Two of these go on every cat toy car, 400,000 a year, to grip hard indoor floors. The axle runs 18 mm above the floor. Measured along it from the car's middle, the domed plastic hub starts with an open rim at 22.8 mm, 16 mm in radius with a 1.2 mm wall. Its radius is about 15.4 mm at 27.3, 13.5 at 29.2 and 10.4 at 30.5, and a raised face 13.6 mm across ends at 33.5 mm. The rim has four notches, 3 mm wide and 1.2 mm deep. The car's flank is at 17 mm. Each wheel carries 0.25 N and drives with up to 8.9 mN m. Cats will bite and claw at it, and it must stay on without glue.

Grip, and a fit that stretches on and stays, point to a soft rubber. Silicone of Shore A 50 is pressed to shape and strips off its core.

The tyre is a 2 mm skin over the hub's dome, which brings the tread to the 18 mm radius that the axle's height sets. The raised hub face comes through a hole at the outer end.

At the inner end a lip turns in behind the rim, down to a radius of 14.5 mm. It is 2 mm thick at its edge, but only about 1.1 mm at its root round the rim's outer corner, where the tyre's outside is rounded off; that is the tyre's thinnest place. It hooks 1.5 mm deep, which keeps the tyre from sliding off outward; its hold against a cat's teeth is to be tested. Its inner face is at 20.8 mm, 3.8 mm clear of the flank.

Four blocks on the lip fill the rim's notches and carry the torque: 8.9 / 15.4 = 0.6 N between them. Ten swirled flutes, up to 0.8 mm deep, fade out toward both edges and leave 1.2 mm of rubber at their deepest.

The part in FreeCAD (millimetres):

```python
"""Tyre."""

import math
import FreeCAD as App
import Part
from FreeCAD import Vector

tyre_r, tyre_in, tyre_crown = 18, 20.8, 25.2
tyre_section = [(15.2, tyre_in), (17.1, 22.4), (tyre_r, tyre_crown), (17.1, 28.3), (14.6, 30.9), (11, 32.4), (7, 33.3)]    # radius, outward
tyre_t, tyre_lip, tyre_lip_t = 2, 1.5, 2
flutes = 10
flute_depth = 0.8
flute_swirl = 125
hub_face_d, hub_face = 13.6, 33.5
tyre_keys = 4


def polar(r, angle):
    return Vector(r * math.cos(math.radians(angle)), r * math.sin(math.radians(angle)), 0)


def dome(share, inset=0):
    """(radius, z) on the tyre's section, or that deep under it; share runs from 0 at the inner face to 1 at the hub."""
    section = Part.BSplineCurve()
    section.interpolate([Vector(r, z, 0) for r, z in tyre_section])
    u = section.parameterAtDistance(section.length() * share, section.FirstParameter)
    edge = section.toShape()
    point, along = edge.valueAt(u), edge.tangentAt(u)
    return point.x - inset * along.y, point.y + inset * along.x


def hub_form(inset, rim):
    """The hub's dome and raised face, at that depth under the tyre's surface."""
    under = inset - tyre_t
    curve = [dome(k / 10, inset) for k in range(3, 10)]
    neck = (hub_face_d / 2 - under, dome(1, inset)[1] + under / 6)
    outer = [(0, rim), (tyre_r - inset, rim), curve[0]]
    inner = [neck, (neck[0], hub_face - under), (0, hub_face - under), (0, rim)]
    spline = Part.BSplineCurve()
    spline.interpolate([Vector(r, 0, z) for r, z in curve + [neck]])
    edges = Part.makePolygon([Vector(r, 0, z) for r, z in outer]).Edges
    edges.append(spline.toShape())
    edges += Part.makePolygon([Vector(r, 0, z) for r, z in inner]).Edges
    profile = Part.Face(Part.Wire(edges))
    return profile.revolve(Vector(0, 0, 0), Vector(0, 0, 1), 360)


def tyre_key_blocks():
    corner = Vector(tyre_r - tyre_t - 0.4 - 1.8 / 2, -3 / 2, tyre_in + tyre_lip_t)
    block = Part.makeBox(1.8, 3, 1.2, corner)
    return [block.rotated(Vector(0, 0, 0), Vector(0, 0, 1), 45 + 360 * k / tyre_keys) for k in range(tyre_keys)]


lip_r = tyre_r - tyre_t - tyre_lip
around, rings = [360 * k / (8 * flutes) for k in range(8 * flutes)], []
for f in (k / 28 for k in range(29)):  # from the tread to the hub the flutes deepen, swirl and fade
    depth = flute_depth * math.sin(math.pi * min(max(f - 0.1, 0) / 0.8, 1)) ** 2
    crest, floor = Vector(*dome(f)), Vector(*dome(f, depth))
    places = [crest + (floor - crest) * math.cos(math.radians(a - flute_swirl * f) * flutes / 2) ** 4 for a in around]
    rings.append([polar(p.x, a) + Vector(0, 0, p.y) for a, p in zip(around, places)])

wires = []
for ring in rings:
    spline = Part.BSplineCurve()
    spline.interpolate(Points=ring, PeriodicFlag=True, Parameters=[float(k) for k in range(len(ring) + 1)])
    wires.append(Part.Wire([spline.toShape()]))

tyre = Part.makeLoft(wires, True, False, False, 8)
tyre = tyre.cut(hub_form(tyre_t, tyre_in + tyre_lip_t))
tyre = tyre.cut(Part.makeCylinder(lip_r, tyre_crown - tyre_in + 1, Vector(0, 0, tyre_in - 1)))
tyre = tyre.multiFuse(tyre_key_blocks()).removeSplitter()

result = tyre
Part.show(result)
```
